Four of these stand between two decks inside a service robot and carry its shoulders, arms and head. With 20 robots a year, 80 are needed.

Measured from the lower deck's top face, on the post's own axis:
- The upper deck's underside lies at 507 mm. Both decks have a 9 mm hole on the axis, and are 5 mm (lower) and 8 mm (upper) thick.
- The parts above weigh about 20 kg. A hard stop pushes them sideways with 30 N, shared by the four posts.
- An equipment panel lies against a flat side of two of the posts, held by M4 screws 35 and 395 mm up.
- The users will add equipment of their own at heights nobody knows yet, without drilling.
- A rib of the outer shell comes within 15.5 mm of the axis.

Equipment at unknown heights decides the section. A 30 × 30 mm aluminium extrusion with a slot of 8 in each side takes M4 slot nuts anywhere along its length, so the panel needs no holes in the post. The decks shut the slots' ends: the panel's nuts slide in before the upper deck goes on, and the users' nuts must be of the kind that swings in through the slot's mouth. Its half width of 15 mm clears the shell rib by 0.5 mm.

Strength is no issue. A quarter of the 30 N, bending the post over half its length, gives 7.5 × 0.25 = 1.9 N m, which is under 1 MPa in this section.

The post is sawn to 507 mm. The extrusion's own central port, 6.8 mm, is the core size for M8, so both ends are simply tapped, 18 mm deep. One screw through each deck then holds it. Length is the only size that needs care: four equal posts keep the decks parallel.

The part in CadQuery (millimetres):

```python
"""Upper post."""

import math
import cadquery as cq

DECK_Z = 380
DECK_T = 5
DECK_TOP = DECK_Z + DECK_T
BOX_FOOT = 892


def sin(angle):
    return math.sin(math.radians(angle))


def cos(angle):
    return math.cos(math.radians(angle))


def post_section():
    """A 30 x 30 extrusion with four slots of 8."""
    side = [(15, -14), (15, -4.1), (12.8, -4.1), (12.8, -8.25), (10.2, -8.25), (6, -4.05), (6, 4.05), (10.2, 8.25), (12.8, 8.25), (12.8, 4.1), (15, 4.1), (15, 14)]
    return [(round(x * cos(a) - y * sin(a), 2), round(x * sin(a) + y * cos(a), 2)) for a in (0, 90, 180, 270) for x, y in side]


length = BOX_FOOT - DECK_TOP

bar = (
    cq.Workplane("XY")
    .polyline(post_section())
    .close()
    .extrude(length)
    .faces(">Z")
    .workplane(origin=(0, 0, length))
    .cboreHole(6.8, 8, 18)
    .faces("<Z")
    .workplane(origin=(0, 0, 0))
    .hole(8, 18)
)

result = bar
```
